In a home battery's inverter, each battery pole runs through a fuse or a shunt and then a contactor. This part joins the two devices. Sizes are from the hole in the first device's copper tag, and from that tag's front face.

- Tag: 14 mm wide, on an insulator with an M5 thread. The fuse's body begins 11 mm from the hole, on the side away from the contactor.
- Contactor terminal: 35 mm along and 30 mm further forward, 11 mm across, tapped M5.
- Contactor body: begins 25 mm along and reaches 28 mm forward. A barrier between its terminals begins at 44 mm.
- The screws have 11 mm washers. Both must be reached from the front with a straight socket spanner.
- 50 A lasting and 55 A for 15 minutes, at 2.5 A/mm² or less between the joints.
- Two per inverter, 40,000 a year.

Both screws face the front, but their seats lie 30 mm apart in depth. A Z-shaped bar serves both: one foot flat on the tag, an upright web, and a second foot on the contactor's terminal. I blank it from copper, bend it and tin it.

The section is 14 x 2 mm, so 55 A gives 55 / 28 = 2.0 A/mm². A width of 14 mm also matches the tag and carries the whole 11 mm washer.

The web's place is a choice between spanner and contactor. With its middle 18 mm from the lower hole, its near face stands at 17 mm, which leaves room for a socket over the lower screw. Its far face is 6 mm short of the contactor's body.

Each foot runs 7 mm past its hole's centre. The lower one so stays 4 mm off the fuse's body, and the upper one ends 2 mm before the barrier. Both holes are 5.5 mm for M5.

The model, in CadQuery:

```python
"""Contactor link."""

import cadquery as cq

CLEAR = {3: 3.4, 4: 4.5, 5: 5.5, 6: 6.6}
BAR_W, BAR_T = 14, 2  # copper, 28 mm2
INSULATOR_H = 16
CONTACTOR_H = 48
LINK_CENTRES = 35

centres = LINK_CENTRES
web = 18
rise = CONTACTOR_H - INSULATOR_H - BAR_T
t = BAR_T

section = [
    (-BAR_W / 2, 0),
    (web + t / 2, 0),
    (web + t / 2, rise),
    (centres + BAR_W / 2, rise),
    (centres + BAR_W / 2, rise + t),
    (web - t / 2, rise + t),
    (web - t / 2, t),
    (-BAR_W / 2, t),
]
near = cq.selectors.NearestToPointSelector

bar = (
    cq.Workplane("XZ")
    .polyline(section)
    .close()
    .extrude(BAR_W / 2, both=True)
    # inside of the bends
    .edges(near((web - t / 2, 0, t)) + near((web + t / 2, 0, rise)))
    .fillet(t)
    # outside of the bends
    .edges(near((web + t / 2, 0, 0)) + near((web - t / 2, 0, rise + t)))
    .fillet(2 * t)
)

holes = (
    cq.Workplane("XY")
    .pushPoints([(0, 0), (centres, 0)])
    .circle(CLEAR[5] / 2)
    .extrude(CONTACTOR_H)
)

result = bar.cut(holes)
```
